When the robot's three fingers close, they push the object back toward the hand. Give them a firm surface to press it against.

Work in polar positions about the hand's axis. The supports are all at the same height and have M3 threads: three pillars at 33 mm/117° and 27.5 mm/±23°, and the top of a motor can at 28 mm/−117°. The fingers swing in radial planes at 180°, 50° and −50°. Beside you they are 14 mm wide and come in to 29 mm from the axis; their pads pass 3.8 mm above the supports. A camera tube of 34 mm diameter stands beside you, centred at 48 mm/0°, and is taller than the supports.

Each finger can press with 30 N. The hand works outdoors. One per robot, 30 robots a year.

The three finger paths pass between the four supports, so the plate becomes a star. A central disc of 15 mm radius takes the object, and four arms run to the supports, tapering to 4 mm radius at their ends. Beside the ±50° fingers an arm's end leaves about 3 mm, and the 3 mm thickness stays just under the pads. The arms at ±23° stay about 4 mm from the camera tube.

Three fingers press with 90 N in all, or up to about 30 N on one support. Where the longest arm leaves the disc it is some 13 mm wide, and 30 N × 18 mm on 3 mm thickness gives about 28 MPa. So 3 mm of 6061 is ample.

The plate has a 12 mm hole in the middle and four 3.4 mm holes for M3 screws. Everything lies in one flat outline, so the laser finishes it in a single cut. It is finished black.

The model, in build123d:

```python
"""Palm plate. What the fingers press their work against."""

import math
from contextlib import contextmanager
from build123d import *

GRIP_MODULE = 0.8
NUT_TEETH = 50
GRIP_PINION_TEETH = 20
GRIP_ANGLE = -117
CLEARANCE = {2: 2.4, 2.5: 2.9, 3: 3.4, 4: 4.5, 5: 5.5, 6: 6.6, 8: 9}


def polar(r, angle, centre=(0, 0)):
    return centre[0] + r * math.cos(math.radians(angle)), centre[1] + r * math.sin(math.radians(angle))


@contextmanager
def boss(low, high, plane=Plane.XY, mode=Mode.ADD):
    """Extrudes the sketch drawn inside from low to high."""
    with BuildSketch(mode=Mode.PRIVATE) as sketch:
        yield sketch
    extrude(plane.offset(low) * sketch.sketch, amount=high - low, dir=plane.z_dir, mode=mode)


def taper(a, ra, b, rb, mode=Mode.ADD):
    """Two circles and the tangents between them."""
    way, lean = math.degrees(math.atan2(b[1] - a[1], b[0] - a[0])), math.degrees(math.acos((ra - rb) / math.dist(a, b)))
    p = [polar(r, way + t, c) for c, r, t in ((a, ra, lean), (a, ra, 180), (a, ra, -lean), (b, rb, -lean), (b, rb, 0), (b, rb, lean))]
    add(Face(Wire([Edge.make_three_point_arc(*p[:3]), Edge.make_line(p[2], p[3]), Edge.make_three_point_arc(*p[3:]), Edge.make_line(p[5], p[0])])), mode=mode)


def on(z, points):
    return [Pos(x, y, z) for x, y in points]


HOLES = []


def sunk_shape(places, *section, kind="plain"):
    HOLES.extend((kind, p, section) for p in places)
    cutter = Solid.revolve(Face(Wire.make_polygon([(r, 0, z) for r, z in ((0, 0), *section, (0, section[-1][1]))])), 360, Axis.Z)
    add([p * cutter for p in places], mode=Mode.SUBTRACT)


def drilled(places, d, depth):
    sunk_shape(places, (d / 2, 0), (d / 2, -depth))


def cleared(places, m, depth):
    drilled(places, CLEARANCE[m], depth)


PALM_POSTS = [polar(33, -GRIP_ANGLE), polar(27.5, 23), polar(27.5, -23)]
GRIP_AT = polar(GRIP_MODULE * (NUT_TEETH + GRIP_PINION_TEETH) / 2, GRIP_ANGLE)

with BuildPart() as plate:
    with boss(0, 3):
        Circle(15)
        for p in PALM_POSTS + [GRIP_AT]:
            taper((0, 0), 9, p, 4)
        Circle(6, mode=Mode.SUBTRACT)
    cleared(on(3, PALM_POSTS + [GRIP_AT]), 3, 3)

result = plate.part
```
